Each motor-driven slide on the two riveting units needs a target for its inductive switches. It hangs under the carriage, whose underside is the datum, 40 mm above the face that carries the switches.

The switches are 28 mm high and 14 mm wide, and sense steel up to 4 mm away. The carriage has two M4 threads, 18 mm apart along the travel and 12 mm deep, over the switches' centre line. The middle of each limit switch stands 18 mm beyond the end of the working range, and should trip about 3 mm past that end. The home switch stands at least 48 mm from its neighbour, and only one may be made at a time.

There is no load beyond the slide's own starts and stops. We need 40 a year.

Height comes first: 40 − 28 leaves 12 mm, and a 10 mm block leaves a 2 mm gap, half of the switch's range.

Length sets the trip point. The flag is 30 mm long, so its end leads its middle by 15 mm and reaches the middle of a limit switch 18 − 15 = 3 mm past the range. It is also shorter than the 48 mm between two switches. Its width of 14 mm matches theirs.

The two M4 screws come from below. Their heads sink 4.5 mm into counterbores, so they cannot touch a switch, and 5.5 mm of steel stays under each head. Mild steel is what an inductive switch senses best. A block milled from bar, with two holes, needs no tooling.

The model, in OpenSCAD:

```openscad
// Switch flag. What the inductive switches sense; it hangs from z = 0.

$fn = 96;
eps = 0.01;

BLOCK_H = 40;
SWITCH_W = 14;
SWITCH_H = 28;
CAM_L = 30;
CAM_HOLES = 18;
CAM_GAP = 2;

// M4 screws
M = 4;
CLEARANCE_D = 4.5;
COUNTERBORE_D = 8;

height = BLOCK_H - SWITCH_H - CAM_GAP;


// Screw hole through a plate of the given depth, its head sunk into the face at z = 0.
module counterbore(depth) {
    translate([0, 0, -eps]) {
        cylinder(d = CLEARANCE_D, h = depth + 2 * eps);
        cylinder(d = COUNTERBORE_D, h = M + 0.5 + eps);
    }
}


difference() {
    translate([-CAM_L / 2, -SWITCH_W / 2, -height])
        cube([CAM_L, SWITCH_W, height]);

    for (side = [-1, 1])
        translate([side * CAM_HOLES / 2, 0, -height])
            counterbore(height);
}
```
